This lever lets a cylinder in a figure's chest raise an arm. Datum: the shoulder's axis.
- It bolts to the end of a hollow shaft: bore 35 mm, flange 56 mm. A second cylinder, 34.4 mm across, fills the bore and passes through the lever, until it stands 2 mm out of the free face. The flange has six M3 threads on a 50 mm circle, and two 3 mm dowels on that circle, midway between threads and directly above and below the axis when the arm hangs.
- The lifting cylinder stands nearly upright; its lower end is fixed 155 mm below and 33 mm in front of the axis. It gives 402 N and has a 70 mm stroke and a 10 mm rod. Its ball eye is 19 mm across. The ball, 14 mm long, sits against the lever's free face on an M5 screw.
- The arm swings from 15° back to 85° forward and needs 6.3 N m at the top. The whole shoulder can also tip up by 15°, about a fore-and-aft axis at its own height, 24 mm inward of the ball.
- Covers leave a radius of 49 mm.
- Left and right shoulders: six a year.

The covers and the eye set the length. With the pin at 38 mm, the eye sweeps to 47.5 mm and clears the covers by 1.5 mm. The swing of 100° then uses 2 × 38 × sin 50° = 58 mm of the 70 mm stroke. With the shoulder tipped right up, the top lies 5 mm further, which makes 64 mm in all.

The lever should point straight forward in mid-swing, at 35°, so that it loses about as much at either end. The hole pattern is therefore turned by 35° against the lever. At the top, with the cylinder's slight slant, the leverage is still 25.7 mm, or 10.3 N m.

A flat 6 mm plate of 6061-T6 is enough, laser-cut and then drilled in a jig. The cylinder pushes 10 mm off the plate's middle and twists it with 4 N m, which stays near 25 MPa. The plate's thickness also gives the M5 screw 6 mm of thread. Two reamed dowel holes fix the angle, and six M3 button-head screws clamp it. The rod runs 2 mm in front of the plate: their 1.65 mm heads pass under it, but 3 mm cap heads would be struck. Turned over, the same piece fits the other shoulder.

The part in CadQuery (millimetres):

```python
"""Pitch crank. x runs along the shoulder's axis, from the figure's middle; -y is forward, z up. The shaft's flange lies at x = 75.
Drawn with its pin toward -y, as it stands at 35 degrees of pitch."""

import math
import cadquery as cq


def polar(radius, angle, centre=(0, 0)):
    return (centre[0] + radius * math.cos(math.radians(angle)), centre[1] + radius * math.sin(math.radians(angle)))


def circle_of(count, diameter, start=0, centre=(0, 0)):
    return [polar(diameter / 2, start + 360 * k / count, centre) for k in range(count)]


CLEAR = {2: 2.4, 3: 3.4, 4: 4.5, 5: 5.5, 6: 6.6, 8: 9, 10: 11}  # ISO 273 clearance holes
LEAD_IN = 0.3
BOND = 0.02
PITCH_CRANK_X, PITCH_CRANK, PITCH_MID = (69, 75), 38, 35  # the crank points forward at 35 degrees of pitch
QUILL_BORE = 35
QUILL_FLANGE = 56
CRANK_CIRCLE = 50

# The lever wraps round the hub and the pin's eye
hub, eye = QUILL_FLANGE / 2 + 1.5, 7
pin = (-PITCH_CRANK, 0)
tangent = math.degrees(math.acos((hub - eye) / PITCH_CRANK))

crank = (
    cq.Workplane("YZ", origin=(PITCH_CRANK_X[1], 0, 0))
    .moveTo(*polar(hub, 180 + tangent))
    .threePointArc((hub, 0), polar(hub, 180 - tangent))
    .lineTo(*polar(eye, 180 - tangent, pin))
    .threePointArc((-PITCH_CRANK - eye, 0), polar(eye, 180 + tangent, pin))
    .close()
    .extrude(PITCH_CRANK_X[0] - PITCH_CRANK_X[1])
    .pushPoints([(0, 0)])
    .hole(QUILL_BORE)
    .pushPoints(circle_of(6, CRANK_CIRCLE, -PITCH_MID))
    .hole(CLEAR[3])
    .pushPoints(circle_of(2, CRANK_CIRCLE, 90 - PITCH_MID))
    .hole(3 + BOND)
    .pushPoints([pin])
    .hole(5)
)

# Reamed holes for pins, the smallest in the part, with a lead-in at each mouth
crank = crank.edges("%CIRCLE").edges(cq.selectors.RadiusNthSelector(0)).chamfer(LEAD_IN)

result = crank
```
